Between a dry vane pump's iron cylinder and its motor bell sits a wall that closes the bore, carries the rear 6203 bearing and centres the bell, which is 130 mm outside and 96 mm inside. From the shaft's axis, seen from the cylinder's side with x right and y up, the interfaces are an 80 mm bore at (0, -5.9), M8 screws passing at (0, 56) and (±36, -43), 5 mm dowels at (24, 50) and (-22, -50), and 11 mm air ducts on a 56 mm radius at -36, -22, 20, 35, 50, 76, 105, 153, 167, 181, 195 and 209 degrees. The bearing lies 10 to 22 mm from the cylinder with a wave washer, 1.9 mm high when pressed, on its inner side; the shaft there is 19.5 mm, the rotor clears the bore by 0.1 mm, and 150 shields are made a year.

The bell must be true to the bearing, so this is a lathe part: spigot and bearing seat are cut in one chucking. Continuous-cast grey iron bar needs no pattern, expands like the cylinder and gives the carbon vanes a good face once ground.

The disc is 130 mm across, like the bell, and 22 mm thick. Its last 3 mm form a 95.9 mm spigot, which enters the bell with 0.1 mm of play on the diameter.

The bearing seat is 13.9 mm deep: 12 mm for the bearing and 1.9 mm for the washer. The washer can then push on the outer ring and take up the bearings' play. The shaft passes a 19.7 mm hole.

One dowel sits in a close hole and sets the rotor's gap. The other has a 6 x 5.02 mm slot aimed at the first, so it only fixes the angle and small errors in spacing do no harm.

The part in build123d (millimetres):

```python
"""Rear shield. Built with its outer face up, so its holes are the cylinder's seen from behind."""

import math
from build123d import *

M3, M4, M5, M6 = (3, 0.5, 2.5), (4, 0.7, 3.3), (5, 0.8, 4.2), (6, 1, 5)
M8, M10, M12 = (8, 1.25, 6.8), (10, 1.5, 8.5), (12, 1.75, 10.2)
CLEAR = {M3: 3.4, M4: 4.5, M5: 5.5, M6: 6.6, M8: 9, M10: 11, M12: 13.5}  # ISO 273
LEAD_IN = 0.5
TIES = [(0, 56), (-36, -43), (36, -43)]
DOWELS = [(24, 50), (-22, -50)]
DOWEL_D = 5
DOWEL_HOLE = 9
DOWEL_SLOT = (6, 5.02)  # in each shield, for the lower dowel
SHIELD_T = 22
SHIELD_HOLE = 19.7
BEARING_D = 40
BEARING_W = 12
BEARING_RELIEF = 32
RELIEF_DEPTH = 1.5
SPIGOT_PLAY = 0.1
WAVE_H = 1.9
BELL_D = 130
BELL_BORE = 96
SPIGOT_L = 3
DUCT_D, DUCT_RING, DUCT_ANGLES = 11, 56, (-36, -22, 20, 35, 50, 76, 105, 153, 167, 181, 195, 209)  # they miss the dowels and tie screws
DOWN = (Align.CENTER, Align.CENTER, Align.MAX)
CUT = Mode.SUBTRACT


def cos(degrees):
    return math.cos(math.radians(degrees))


def sin(degrees):
    return math.sin(math.radians(degrees))


def sunk(diameter, depth):
    """A plain hole, down from the current locations."""
    Cylinder(diameter / 2, depth, align=DOWN, mode=CUT)


def turned(outline, mode=Mode.ADD):
    """Revolves (radius, z) points about z."""
    with BuildSketch(Plane.XZ) as sketch:
        Polygon(*outline, align=None)
    revolve(sketch.sketch, Axis.Z, mode=mode)


RING_DUCTS = [(DUCT_RING * cos(angle), DUCT_RING * sin(angle)) for angle in DUCT_ANGLES]  # seen from the cylinder's side


def bearing_seat(mouth, depth):
    """H7, down from z = mouth; the step carries the wave washer, which pushes on the outer ring alone."""
    with Locations((0, 0, mouth)):
        Cone(BEARING_D / 2, BEARING_D / 2 + LEAD_IN, LEAD_IN, align=DOWN, mode=CUT)
        sunk(BEARING_D, depth)
        sunk(BEARING_RELIEF, depth + RELIEF_DEPTH)
        sunk(SHIELD_HOLE, SHIELD_T)


def dowel_slot(side):
    """The lower dowel's slot points at the upper dowel. side: 1 in the front shield, -1 in the rear one."""
    upper, lower = (Vector(side * x, y) for x, y in DOWELS)
    with BuildSketch() as slot:
        with Locations(lower):
            SlotOverall(*DOWEL_SLOT, rotation=Vector(1, 0).get_angle(upper - lower))
    return slot.sketch


def dowel_seats(side):
    """Up from z = 0. The upper dowel's H7 hole sets the rotor's gap; the slot only clocks the shield, and takes up the scatter of the dowels' distance."""
    with Locations((side * DOWELS[0][0], DOWELS[0][1], DOWEL_HOLE)):
        sunk(DOWEL_D, DOWEL_HOLE)
    extrude(dowel_slot(side), amount=DOWEL_HOLE, mode=CUT)


SPIGOT_R = (BELL_BORE - SPIGOT_PLAY) / 2

with BuildPart() as shield:
    turned([(0, 0), (BELL_D / 2, 0), (BELL_D / 2, SHIELD_T - SPIGOT_L), (SPIGOT_R, SHIELD_T - SPIGOT_L), (SPIGOT_R, SHIELD_T - LEAD_IN),
            (SPIGOT_R - LEAD_IN, SHIELD_T), (0, SHIELD_T)])
    bearing_seat(SHIELD_T, BEARING_W + WAVE_H)
    with Locations(*[(-x, y, SHIELD_T) for x, y in RING_DUCTS]):
        sunk(DUCT_D, SHIELD_T)
    with Locations(*[(-x, y, SHIELD_T) for x, y in TIES]):
        sunk(CLEAR[M8], SHIELD_T)
    dowel_seats(-1)

result = shield.part
```
